- What it is: the front half of a toy robot's left arm, from below the shoulder pad to the hand. Poses come from the shoulder alone.
- Datum: middle of the shoulder ball, x outward, y up, on the arm's seam plane.
- Shoulder pad: a rounded black shell, 16 deep, that the arm closes round. Its tail, 5.6 thick and centred on the seam, has a 4.6 hole at (18.5, −17.5).
- Claws: three in a stack 12.6 thick, centred on the seam, with 4.6 holes at (22.5, −37.5).
- Rear half: closes on the seam. Two 2.2 mm tapping screws come from behind, in line with those holes.
- Load: a 0.34 N·m twist at the shoulder, which is 6 N at the claw tips, 56 from the ball.
- Room: no further out than x = 42, for the gift box.
- Quantity: 200,000 a year.

Nothing moves below the shoulder, so upper arm and forearm are one shell with a rigid elbow. It is white ABS, 1.5 mm thick, open at the seam and drawn straight off it. At x = 32 it stays well inside the box.

Two bosses do the work. Each passes through the hole of the parts stacked on it and goes 0.8 mm further, into the end of the rear half's screw well. One screw therefore clamps the shells and traps pad or claws, and the nested ends line up the halves without a lip. A thicker 6 mm post behind each boss gives the stack a shoulder to sit on.

The tail could still turn on its round boss under the 6 N at the claws. The shell's edge therefore follows the pad with a gap of 0.15 mm, and the openings for the claws follow them just as closely. The pilot holes run on nearly to the outer wall, so the posts are not solid at their roots. The ring left round each hole is still 2.3 mm thick on a 1.5 mm wall, so a shallow sink mark over each post is to be expected on the white face. A stripe and a wrist mark are sunk 0.5 mm into the face.

The model, in FreeCAD:

```python
"""Left arm front."""

import math
import FreeCAD as App
import Part
from FreeCAD import Vector

LIMB_WALL = 1.5
DRAFT, FIT_DRAFT, SKIN_DRAFT = 0.7, 0.6, 1.5
GAP = 0.15  # round a piece that lies in another
LIMB_SCREW = dict(pilot=1.75, boss=4.4)
NEST = 0.8  # a boss enters the end of its well by this much
TONGUE_T = 2.8
PAD = [(4.5, 7.6), (9.5, 7.6), (15, 4.8), (19.3, -0.8), (20.5, -6), (17, -10), (11, -11.3), (6.3, -10), (3, -5), (2.5, 2)]
PAD_DEEP = 8
UPPER_ARM = [(19.8, -1), (23.7, -2.3), (27, -5.7), (30, -11.5), (31.7, -18), (30.9, -23.2), (27.5, -25.6), (19.5, -27.3), (12.6, -28.2), (9.4, -26.6), (6.5, -22), (4.6, -16.6), (4.6, -12.8), (8.3, -10.4), (12.8, -7), (16.5, -3)]
FOREARM = [(24, -20.5), (29.3, -24.5), (31.4, -30.5), (32.1, -37.5), (31.3, -43), (28.8, -46.5), (23.5, -46.9), (19, -45.9), (16.4, -43.8), (12.8, -43), (9.9, -39.6), (9.2, -36), (11.4, -31), (13.2, -26.5), (16.5, -21.5)]
UPPER_ARM_DEEP, FOREARM_DEEP = 12, 11.3
ARM_STRIPE = [(22.6, -6.6), (28.4, -12, 10), (28.9, -21.2)]
WRIST_MARK = [(29.4, -29.8, 0.8), (35, -29.5), (35, -37.3), (29.9, -37, 0.8)]
ARM_SCREW, HAND_SCREW = (18.5, -17.5), (22.5, -37.5)
FINGER = [(22.5, -33.3), (26.4, -36), (28.3, -42), (27.3, -47), (23, -51.2), (17.6, -53.6), (16.8, -52.4), (19.3, -48.6), (20.2, -44), (18.4, -38), (19.2, -34.8)]
THUMB = [(19, -34.8), (20.5, -38.5), (16.5, -39.8), (13.2, -42.5), (10.2, -46.3), (8.7, -46.8), (8.4, -44.5), (10, -39.3), (14, -35.8)]
FINGER_T = 4.2


def polar(at, length, angle):
    return at[0] + length * math.cos(math.radians(angle)), at[1] + length * math.sin(math.radians(angle))


def corners(points):
    """Each corner of a closed outline: its place, the ways in and out, the outward normal, its radius, and whether it is convex."""
    flat = [Vector(p[0], p[1], 0) for p in points]
    sense = math.copysign(1, sum(a.cross(b).z for a, b in zip(flat, flat[1:] + flat[:1])))
    for k, here in enumerate(flat):
        a, b = (here - flat[k - 1]).normalize(), (flat[(k + 1) % len(flat)] - here).normalize()
        yield here, a, b, (a + b).normalize().cross(Vector(0, 0, sense)), (*points[k], 0)[2], math.copysign(1, a.cross(b).z * sense)


def outline(points, z=0):
    """Lines and corner radii through the points."""
    turns = []
    for here, a, b, out, r, convex in corners(points):
        half = a.getAngle(b) / 2
        here = here + Vector(0, 0, z)
        run = r * math.tan(half)
        turns.append((here - a * run, here - out * (convex * r * (1 / math.cos(half) - 1)), here + b * run, r))
    edges = []
    for (start, middle, end, r), following in zip(turns, turns[1:] + turns[:1]):
        if r:
            edges.append(Part.Arc(start, middle, end).toShape())
        edges.append(Part.LineSegment(end, following[0]).toShape())
    return Part.Wire(edges)


def stroke(path, width, ends=0.45):
    """The outline of a line of that width along an open path."""
    flat, left, right = [Vector(p[0], p[1], 0) for p in path], [], []
    for k, here in enumerate(flat):
        ways = [(q - p).normalize() for p, q in zip(flat[max(k - 1, 0):k + 1], flat[max(k - 1, 0) + 1:k + 2])]
        way = (ways[0] + ways[-1]).normalize()
        side, r = way.cross(Vector(0, 0, width / 2 / way.dot(ways[0]))), (*path[k], 0)[2]
        bend = math.copysign(width / 2, ways[0].cross(ways[-1]).z)
        for row, s in ((left, 1), (right, -1)):
            row.append((here.x + s * side.x, here.y + s * side.y, ends * width if len(ways) == 1 else r and r + s * bend))
    return left + right[::-1]


def prism(points, tip, root):
    """A straight pocket along Z."""
    return Part.Face(outline(points, tip)).extrude(Vector(0, 0, root - tip))


def peg(at, d, tip, root, draft=DRAFT):
    """A boss along Z: d at its tip, wider by the draft at its root."""
    long = root - tip
    return Part.makeCone(d / 2, d / 2 + long * math.tan(math.radians(draft)), long, Vector(*at, tip))


def quarter(n, count):
    """Points at even steps along a quarter of a superellipse, from (1, 0) to (0, 1); n = 2 is round, more is fuller."""
    fine = [(math.cos(t) ** (2 / n), math.sin(t) ** (2 / n)) for t in (math.pi / 2 * (k / 400) for k in range(400))] + [(0, 1)]
    run = [0]
    for a, b in zip(fine, fine[1:]):
        run.append(run[-1] + math.dist(a, b))
    for step in range(count + 1):
        k = min(sum(r <= run[-1] * step / count for r in run) - 1, 399)
        part = (run[-1] * step / count - run[k]) / (run[k + 1] - run[k])
        yield tuple(a + (b - a) * part for a, b in zip(fine[k], fine[k + 1]))


def shrunk(points, share):
    middle = [sum(p[k] for p in points) / len(points) for k in (0, 1)]
    return [tuple(m + (v - m) * share for v, m in zip(p, middle)) for p in points]


def smooth_wire(points, rim):
    """A closed smooth curve through the points, paced by the corners of the rim."""
    spots = [0.0]
    for a, b in zip(rim, rim[1:] + rim[:1]):
        spots.append(spots[-1] + math.dist(a, b) ** 0.7)
    curve = Part.BSplineCurve()
    curve.interpolate(Points=points, PeriodicFlag=True, Tolerance=1e-6, Parameters=spots)
    return Part.Wire([curve.toShape()])


def pillow(rim, top, deep, n, inset, calm=0):
    """A smooth half body that swells from its rim on the seam to a flat top, sunk all over by inset. It runs a little past the seam.
    With calm, the rim's dents die out toward the top."""
    rims = [here - out * inset for here, _, _, out, _, _ in corners(rim)]
    tops = [Vector(p[0], p[1], 0) for p in top]
    steps, lean = list(quarter(n, 10)), math.tan(math.radians(SKIN_DRAFT))
    sections = []
    for share, rise in [(1, -steps[1][1]), *steps[:-1], (steps[-2][0] / 4, 1)]:
        z = rise * (deep - inset)
        points = [t + (r - t) * (share * (1 - lean * z / (r - t).Length)) + Vector(0, 0, z) for r, t in zip(rims, tops)]
        for _ in range(calm):
            points = [p + (a + b - p * 2) * (0.4 * (1 - share ** 3)) for a, p, b in zip(points[-1:] + points[:-1], points, points[1:] + points[:1])]
        sections.append(smooth_wire(points, rim))
    return Part.makeLoft(sections, True, False, False, 8)


def height(skin, at):
    """How far a skin lies from the seam there."""
    inside = Part.makeLine(Vector(*at, 0), Vector(*at, 30)).common(skin)
    return max(v.Z for v in inside.Vertexes)


def cored(at, meet, screw, skin):
    """A pilot hole that runs on to the wall under its boss."""
    deep = min(height(skin, polar(at, screw["pilot"] / 2, turn)) for turn in (45, 135, 225, 315)) - meet - 0.2
    r = screw["pilot"] / 2 + 0.03
    profile = [(0, deep), (r - deep * math.tan(math.radians(FIT_DRAFT)), deep), (r, 0.4), (r + 0.4, 0), (r + 0.4, -0.1), (0, -0.1), (0, deep)]
    face = Part.Face(Part.makePolygon([Vector(x, 0, z) for x, z in profile]))
    return face.revolve(Vector(0, 0, 0), Vector(0, 0, 1), 360).translated(Vector(*at, meet))


def engraved(points, floor):
    """What is cut from a skin to sink the outline down to the floor."""
    return prism(points, 0.6, 60).cut(floor)


def pad_skin(inset):
    return pillow(PAD, shrunk(PAD, 0.1), PAD_DEEP, 2.4, inset)


def upper_arm_skin(inset):
    return pillow(UPPER_ARM, shrunk(UPPER_ARM, 0.08), UPPER_ARM_DEEP, 2.7, inset, 2)


def forearm_skin(inset):
    return pillow(FOREARM, shrunk(FOREARM, 0.08), FOREARM_DEEP, 2.8, inset, 2)


def smooth_plan(points, grow, high):
    rim = [here + out * grow - Vector(0, 0, high) for here, _, _, out, _, _ in corners(points)]
    return Part.Face(smooth_wire(rim, points)).extrude(Vector(0, 0, 2 * high))


def arm_openings():
    """For the shoulder pad and the claws."""
    return [pad_skin(-GAP), smooth_plan(FINGER, GAP, 1.5 * FINGER_T + 0.1), smooth_plan(THUMB, GAP, FINGER_T / 2 + 0.1)]


ARM_STACKS = [(ARM_SCREW, TONGUE_T), (HAND_SCREW, 1.5 * FINGER_T)]  # each screw, and half the height of what lies on its boss


def arm_half():
    half = upper_arm_skin(0).fuse(forearm_skin(0))
    half = half.cut(upper_arm_skin(LIMB_WALL))
    half = half.cut(forearm_skin(LIMB_WALL))
    half = half.cut(Part.makeBox(300, 350, 80, Vector(-150, -150, -80)))
    for opening in arm_openings():
        half = half.cut(opening)
    for (at, high), skin in zip(ARM_STACKS, (upper_arm_skin, forearm_skin)):
        boss = peg(at, LIMB_SCREW["boss"] - high / 30, -high - NEST, high + 1, FIT_DRAFT)
        post = peg(at, 6, high, 20).common(skin(LIMB_WALL / 2))
        half = half.fuse([boss, post])
        half = half.cut(cored(at, -high - NEST, LIMB_SCREW, skin(LIMB_WALL)))
    half = half.cut(engraved(stroke(ARM_STRIPE, 1.8), upper_arm_skin(0.5)))
    half = half.cut(engraved(WRIST_MARK, forearm_skin(0.5)))
    return half.removeSplitter()


result = arm_half()
Part.show(result)
```
